The moving end of our actuator is a carbon cap, 6.2 mm across, at up to 1,925 V. It drives three thin connectors, and the yoke joins them to it. The frame around is carbon too and must never become live.

Datum: the actuator's axis, at the cap's outer face; y across, z up. You are glued to that face. Two level connectors, 0.15 thick and 1.2 wide, sit at z ±2.57 and stop on the cap. One upright connector, also 0.15 thick and 1.2 wide, sits at y -0.42, z 0; its 0.8 mm pilot goes on through the cap, and its shoulders stop on your outer face.

Room: the frame's side walls have inner faces at y ±1.29, with windows beside you that end 0.99 mm ahead at rest; a cross wall stands 1.21 mm ahead. The cap moves 0.43 mm towards it. The force is up to 0.6 N, at 330 Hz. We make 80 a year.

At full stroke little air is left between this piece and the frame, so it must not conduct. I laser-cut it from G10 glass-epoxy, 0.16 mm thick. Its face then stays 1.21 - 0.16 - 0.43 = 0.62 mm from the cross wall, and 0.40 mm short of the windows' ends.

The outline is 2.4 × 6.0 mm. The width stays 0.09 mm inside the plane of each side wall. The height leaves 0.34 mm of material beyond the middle of each level slot. Square corners would stand 3.23 mm from the axis, outside the cap's 3.1 mm radius; with 0.9 mm corners the farthest point is at 3.02 mm, so the outline lies wholly on the cap and is glued to it.

The three slots are 0.18 mm wide, which gives the 0.15 mm connectors 0.015 mm of glue on each face. The upright slot is 0.98 mm long overall: it passes the 0.8 mm pilot, but not the wider body behind it, so the shoulders have a stop.

CAD program (CadQuery, mm):

```python
"""Yoke. Of glass laminate, since at full stroke it comes too near the frame for a live part.

Drawn flat about its middle plane: X is the brief's y, Y is its z, and Z points outward. The face glued to the cap lies at Z -0.08.
"""

import math
import cadquery as cq

PLATE = 0.16  # carbon sheet of the frames; the glass sheet of this piece is as thick
SKIN = 0.07  # carbon on each side of a flexure film
BOND = 0.012  # sheet adhesive, tacked on the carbon and cut with it; left as a gap
MIL = 0.0254
MAIN_FILM = 2 * MIL  # stays elastic at full stroke with the wing's inertia on it
GUIDE_FILM = MIL  # stays elastic at full stroke with the main linkage's side load on it
GLUE_GAP = 0.01  # on each side of a sheet in its slot
SLOT = PLATE + 2 * GLUE_GAP
FRAME_WIDTH = 2.9
INSIDE = FRAME_WIDTH - 2 * PLATE
SHELF_Z = 1.75
YOKE_WIDTH, YOKE_HEIGHT, YOKE_CORNER = 2.4, 6.0, 0.9
CONNECTOR, CONNECTOR_WIDTH = 0.15, 1.2
PILOT = 0.8
REST = 15  # without voltage the roll is short and pulls the wing this far to the left
MAIN_CRANK = 0.6
GUIDE_CRANK = 0.5
MAIN_HALF, GUIDE_HALF = (film / 2 + BOND + SKIN for film in (MAIN_FILM, GUIDE_FILM))  # half a laminate's thickness
MAIN_Y = -INSIDE / 2 + MAIN_HALF
GUIDE_Z = SHELF_Z + PLATE / 2 + GUIDE_HALF
RETRACTED = MAIN_CRANK * math.sin(math.radians(REST))
GUIDE_REST = math.degrees(math.asin(RETRACTED / GUIDE_CRANK))
MAIN_CONNECTOR_Y = MAIN_Y + MAIN_CRANK * math.cos(math.radians(REST)) + MAIN_HALF + CONNECTOR / 2
GUIDE_CONNECTOR_Z = GUIDE_Z + GUIDE_CRANK * math.cos(math.radians(GUIDE_REST)) + GUIDE_HALF + CONNECTOR / 2

yoke = (
    cq.Workplane("XY")
    .box(YOKE_WIDTH, YOKE_HEIGHT, PLATE)
    .edges("|Z")
    .fillet(YOKE_CORNER)
    .faces(">Z")
    .workplane(origin=(0, 0, 0))
    .pushPoints([(0, GUIDE_CONNECTOR_Z), (0, -GUIDE_CONNECTOR_Z)])
    .slot2D(CONNECTOR_WIDTH + SLOT, SLOT)
    .pushPoints([(MAIN_CONNECTOR_Y, 0)])
    .slot2D(PILOT + SLOT, SLOT, 90)
    .cutThruAll()
)

result = yoke
```
